- Carries a 20 N wafer cassette down past a fixed track. 120 a year.
- Datum: top face, x from middle, y back from the deck's front edge (41 mm ahead of the wings), depths down.
- Carriage ledge, depth 77.5: M4 (±11.5,64), (±11.5,92); 4 mm dowels (0,88), (0,106). Screw and 18 mm nut at (0,73). Carriage fills |x|<18 ahead of y 53; its sensor flag, x −36 to 27 ahead of y 50, depth 57 to 76.
- Track, lift up: |x|<36 to depth 20, |x|<26 to depth 30, y<96.5. Belts hang at x −28 to −22, y 80–96. Rear column and rollers: |x|<36, y 146–166.
- Cassette bar: y 120, sensed by an M5 sensor at (27,120).
- Seats: M3 (±55,88), (±55,152); dowels (±55,107), (±55,133).
- Cheeks: M3 (±105.5,120), (±105.5,132).
- Posts: 5 mm pins (±77,160).
- Wire guides: M3 (±99.5,155), (±99.5,169); dowels (±95,78).
- Rear face: amplifier, M3 at x 39.0, depth 28.1 and x 34.9, depth 47.7; cable clip, M4 at x 15, depth 72.

The cassette must straddle a track that passes through the platform. That gives two wings with a slot 87 mm wide between them, a sloping vee below it for the track's head, and a keel that reaches down to the carriage.

Milled from solid, this would start as a block of 7.6 kg. A sand casting in A356 needs only a pattern and one core for the vee. Then the top and foot are milled and the holes drilled.

A bridge 40 mm wide joins the wings under the cassette's bar, 3.5 mm behind the front track and 6 mm ahead of the rear column. Frames with 9 mm gussets stiffen the wings at front and back.

The load is small: 20 N, 42 mm behind the front frame, on two wings about 70 mm wide gives under 1 MPa. The wings are 7.5 mm thick so that pressed pins hold well and the metal fills the mould. Draft is 1.5°.

CAD program (CadQuery, mm):

```python
"""Platform. Origin: in the plane of the top face, at mid width, 41 ahead of the wings' front edge; z is up, and depths count down from the top face."""

import math
import cadquery as cq

PITCH = {2: 0.4, 3: 0.5, 4: 0.7, 5: 0.8, 6: 1}
CLEAR = {3: 3.4, 4: 4.5, 5: 5.5, 6: 6.6}  # ISO 273 medium
SINK = {3: 6.5, 4: 8}  # counterbores
TAP_ROOM = 3  # pitches of drilled hole under a blind thread
LEAD_IN = 0.4  # chamfer at dowel and pin holes
DOWEL_TIGHT, DOWEL_FREE = 3.98, 4.02  # reamed: an m6 dowel is pressed into the lower piece and slips into the upper
LEG_X = 101
LEG_T = 3
DECK_L = 230
DECK_W = 2 * (LEG_X - LEG_T)
SCREW_Y = 73
LEDGE_Z = 317.5
KEEL_SCREWS = [(x, y) for x in (-11.5, 11.5) for y in (64, 92)]
KEEL_DOWELS = [(0, 88), (0, 106)]
PLATFORM_Z, WING_T, DRAFT, CAST_R, CAST_EDGE = 395, 7.5, 1.5, 3, 1.5
WING_FRONT, WING_BACK = 41, 197
WING_OUTLINE = [(92, WING_FRONT), (116, 61), (112, 192), (107, WING_BACK)]
SLOT_X, BRIDGE_Y = 43.5, (100, 140)  # the slot for the track, and the bridge under the cassette's bar
KEEL_X, KEEL_END, KEEL_TOP, KEEL_DEPTH = 17, 114, 67, PLATFORM_Z - LEDGE_Z  # depths are from the platform's top
WALL_X = (50.5, 20.3)  # outer face of the sloping walls, under the wing and at the keel's foot
WALL_FRONT, WALL_FOOT_Y = 44, 57
FRONT_WALL_BACK, REAR_WALL_FRONT = 78, 174
GUSSET_Y, GUSSET_T, GUSSET_TIPS, GUSSET_ANGLE = 56, 9, (106, 102), 34.5  # tips: front and rear
KEEL_BORE, KEEL_SPOT = 20, 0.8
SEAT_X = 48
BAR_Y = 120
RIDGE_W = 14
SEAT_SCREW_Y = 32
SEAT_DOWEL_Y = 13
CHEEK_X = 82
CHEEK_Y = 126
CHEEK_SCREW_X = 23.5
CHEEK_SCREW_Y = 6
CHEEK_TAP, CHEEK_DRILL = 5.3, 6.1  # blind, with a flat floor
POST_X = 77
POST_Y = 160
PIN_TIGHT = 4.98
WIRE_X = 91
SOCKET_Y = 162
SOCKET_SCREWS = [(8.5, -7), (8.5, 7)]
BACKING_X = 95
BACKING_Y = 78
SENSOR_WELL = 12
CASSETTE_SENSOR_X, CASSETTE_SENSOR_SINK = 27, 2  # in the bridge; only a seated cassette's bar comes within its range
AMPLIFIER_AT = (33.5, 30)
AMPLIFIER_TILT = 12
AMPLIFIER_HOLES = [(5, 3), (5, -17)]
AMPLIFIER_SCREW_TAP = 8
UPPER_CLIP_AT = (15, 72)
UPPER_CLIP_TAP = 9
LEAN = math.tan(math.radians(DRAFT))


def both_sides(right):
    """A closed outline from its right half."""
    return [*right, *[(-x, y) for x, y in reversed(right)]]


def blind_thread(m, depth):
    """The cutter for a blind thread, from its mouth downward."""
    r = (m - PITCH[m]) / 2
    drilled = depth + TAP_ROOM * PITCH[m]
    profile = [(0, 0), (m / 2, 0), (m / 2, -depth), (r, -depth), (r, -drilled), (0, -drilled - 0.6 * r)]
    return cq.Workplane("XZ").polyline(profile).close().revolve(360, (0, 0, 0), (0, 1, 0)).val()


def vee_outline(top):
    """The opening between the wings, seen from the front."""
    return both_sides([(KEEL_X, -KEEL_TOP), (SLOT_X - WING_T * LEAN, -WING_T), (SLOT_X + top * LEAN, top)])


def drafted(front, back, top, bottom):
    """A side view that narrows downward from the platform's top."""
    return [(front - top * LEAN, top), (front + bottom * LEAN, -bottom), (back - bottom * LEAN, -bottom), (back + top * LEAN, top)]


def across(side_view):
    """A side view, extruded over more than the whole width."""
    return cq.Workplane("YZ", origin=(-DECK_W, 0, 0)).polyline(side_view).close().extrude(2 * DECK_W)


def prism(front_view, side_view):
    """What a front view and a side view have in common."""
    along = cq.Workplane("XZ", origin=(0, 2 * DECK_L, 0)).polyline(front_view).close().extrude(4 * DECK_L)
    return along.intersect(across(side_view))


WALL_SLOPE = (WALL_X[0] - WALL_X[1]) / (KEEL_DEPTH - WING_T)
GUSSET_SLOPE = 1 / math.tan(math.radians(GUSSET_ANGLE))


def wall_x(depth):
    return WALL_X[0] - (depth - WING_T) * WALL_SLOPE


def gusset_view(tip):
    """A gusset's sloping edge on the right side, from where it runs into the wall to its tip."""
    depth = WING_T + (tip - WALL_X[0]) / (GUSSET_SLOPE - WALL_SLOPE)
    return [(wall_x(depth), -depth), (tip, -WING_T)]


def bay(face_y, way):
    """The air on one side of a right-hand gusset, with the fillets to wing and wall."""
    low = KEEL_DEPTH + 2 * WING_T
    side = [(face_y - way * WING_T * LEAN, -WING_T), (face_y - way * low * LEAN, -low), (face_y + way * 30, -low), (face_y + way * 30, -WING_T)]
    air = prism([(wall_x(low), -low), (DECK_W * 0.75, -low), (DECK_W * 0.75, -WING_T), (WALL_X[0], -WING_T)], side)
    corner = air.vertices(cq.selectors.NearestToPointSelector((WALL_X[0], face_y, -WING_T))).val()
    return air.edges().filter(lambda e: e.distance(corner) < 1e-6).fillet(CAST_R)


def platform_casting():
    """Two wings on two gusseted frames, the front one on a keel, with the vee between them still full."""
    casting = (
        cq.Workplane(cq.Plane((0, 0, 0), (-1, 0, 0), (0, 0, -1)))
        .polyline(both_sides(WING_OUTLINE)).close()
        .extrude(WING_T, taper=DRAFT)
        .faces("<Z").edges()
        .filter(lambda e: e.Center().y < WING_OUTLINE[2][1] - 1)
        .fillet(CAST_EDGE)
    )
    front_wall = [(WALL_FRONT, -WING_T), (WALL_FOOT_Y, -KEEL_DEPTH), *drafted(0, FRONT_WALL_BACK, -WING_T, KEEL_DEPTH)[2:]]
    rear_wall = drafted(REAR_WALL_FRONT, WING_BACK, -WING_T, KEEL_DEPTH)
    front_bays = [bay(GUSSET_Y, -1), bay(GUSSET_Y + GUSSET_T, 1)]
    rear_bays = [bay(WING_BACK - GUSSET_T, -1)]
    wing_space = cq.Workplane("XY").box(4 * DECK_W, 4 * DECK_L, 2 * WING_T)
    for wall, bays, front, tip in (
        (front_wall, front_bays, GUSSET_Y, GUSSET_TIPS[0]),
        (rear_wall, rear_bays, WING_BACK - GUSSET_T, GUSSET_TIPS[1]),
    ):
        frame = prism(both_sides([(wall_x(KEEL_DEPTH), -KEEL_DEPTH), *gusset_view(tip - 2.5 * CAST_EDGE)]), wall)
        for air in bays:
            frame = frame.cut(air).cut(air.mirror("YZ"))
        root = WALL_X[1], -WING_T - (tip - WALL_X[1]) / GUSSET_SLOPE  # inside the wall
        gusset = (
            prism(both_sides([root, (tip + 2 * GUSSET_SLOPE, 2 - WING_T), (tip + 2 * GUSSET_SLOPE, 0)]),
                  drafted(front, front + GUSSET_T, 0, KEEL_DEPTH))
            .edges()
            .filter(lambda e: abs(e.tangentAt(0).x) > 0.5 and abs(e.tangentAt(0).z) > 0.3)
            .fillet(CAST_EDGE)
            .cut(wing_space)
        )
        casting = casting.union(frame).union(gusset)
    keel = prism(both_sides([(KEEL_X - (KEEL_DEPTH - KEEL_TOP) * LEAN, -KEEL_DEPTH), *vee_outline(0)[:2]]),
                 [(GUSSET_Y + GUSSET_T, 0), (GUSSET_Y + GUSSET_T, -KEEL_DEPTH), *drafted(0, KEEL_END, 0, KEEL_DEPTH)[2:]])
    return casting.union(keel)


def vee(top, front, back):
    """The opening between the wings, less the bridge."""
    opening = prism(vee_outline(top), drafted(front, back, top, KEEL_TOP)).faces("<Z").edges("|Y").fillet(CAST_R)
    between = [*drafted(REAR_WALL_FRONT, WING_BACK, top, KEEL_TOP)[:2], *drafted(0, FRONT_WALL_BACK, top, KEEL_TOP)[2:]]
    bridge = across(drafted(*BRIDGE_Y, top + 1, WING_T)).faces("<Z").edges("|X").fillet(CAST_EDGE)
    return opening.union(prism(vee_outline(top), between)).cut(bridge)  # between the frames


def on_rear_frame(x, depth):
    """A plane on the drafted back of the rear frame; its own y runs upward, its z points to the rear."""
    return cq.Workplane(cq.Plane((x, WING_BACK - depth * LEAN, -depth), (-1, 0, 0), (0, 1, -LEAN)))


SEAT_SCREWS = [(i * (SEAT_X + RIDGE_W / 2), BAR_Y + j * SEAT_SCREW_Y) for i in (-1, 1) for j in (-1, 1)]
SEAT_DOWELS = [(i * (SEAT_X + RIDGE_W / 2), BAR_Y + j * SEAT_DOWEL_Y) for i in (-1, 1) for j in (-1, 1)]
CHEEK_SCREWS = [(i * (CHEEK_X + CHEEK_SCREW_X), CHEEK_Y + j * CHEEK_SCREW_Y) for i in (-1, 1) for j in (-1, 1)]
POSTS = [(-POST_X, POST_Y), (POST_X, POST_Y)]
BACKINGS = [(-BACKING_X, BACKING_Y), (BACKING_X, BACKING_Y)]
WING_M3 = [*SEAT_SCREWS, *[(i * (WIRE_X + x), SOCKET_Y + y) for i in (-1, 1) for x, y in SOCKET_SCREWS]]

top_face = cq.Workplane("XY")
keel_top = cq.Workplane("XY", origin=(0, 0, -KEEL_TOP))
keel_foot = cq.Workplane(cq.Plane((0, 0, -KEEL_DEPTH), (-1, 0, 0), (0, 0, -1)))

platform = platform_casting().cut(vee(1, WING_FRONT - 10, WING_BACK + 10))
platform = platform.copyWorkplane(top_face).pushPoints(WING_M3).hole(3, WING_T)
platform = platform.copyWorkplane(top_face).pushPoints(CHEEK_SCREWS).cboreHole(3 - PITCH[3], 3, CHEEK_TAP, CHEEK_DRILL)
platform = (
    platform.copyWorkplane(top_face)
    .pushPoints([(CASSETTE_SENSOR_X, BAR_Y)])
    .cboreHole(5, SENSOR_WELL, CASSETTE_SENSOR_SINK, WING_T)
)
for places, d in ((POSTS, PIN_TIGHT), (BACKINGS + SEAT_DOWELS, DOWEL_TIGHT)):
    platform = platform.copyWorkplane(top_face).pushPoints(places).cskHole(d, d + 2 * LEAD_IN, 90, WING_T)
platform = (
    platform.copyWorkplane(keel_top)
    .pushPoints(KEEL_SCREWS)
    .cboreHole(CLEAR[4], SINK[4], KEEL_SPOT, KEEL_DEPTH - KEEL_TOP)
)
platform = platform.copyWorkplane(keel_top).pushPoints([(0, SCREW_Y)]).hole(KEEL_BORE, KEEL_DEPTH - KEEL_TOP)
platform = (
    platform.copyWorkplane(keel_foot)
    .pushPoints(KEEL_DOWELS)
    .cskHole(DOWEL_FREE, DOWEL_FREE + 2 * LEAD_IN, 90, KEEL_DEPTH - KEEL_TOP)
)
amplifier_thread = blind_thread(3, AMPLIFIER_SCREW_TAP)
platform = (
    platform.copyWorkplane(on_rear_frame(*AMPLIFIER_AT))
    .transformed(rotate=(0, 0, AMPLIFIER_TILT))
    .pushPoints([(-u, v) for u, v in AMPLIFIER_HOLES])
    .cutEach(lambda loc: amplifier_thread.moved(loc), True)
)
clip_thread = blind_thread(4, UPPER_CLIP_TAP)
platform = (
    platform.copyWorkplane(on_rear_frame(*UPPER_CLIP_AT))
    .pushPoints([(0, 0)])
    .cutEach(lambda loc: clip_thread.moved(loc), True)
)

result = platform
```
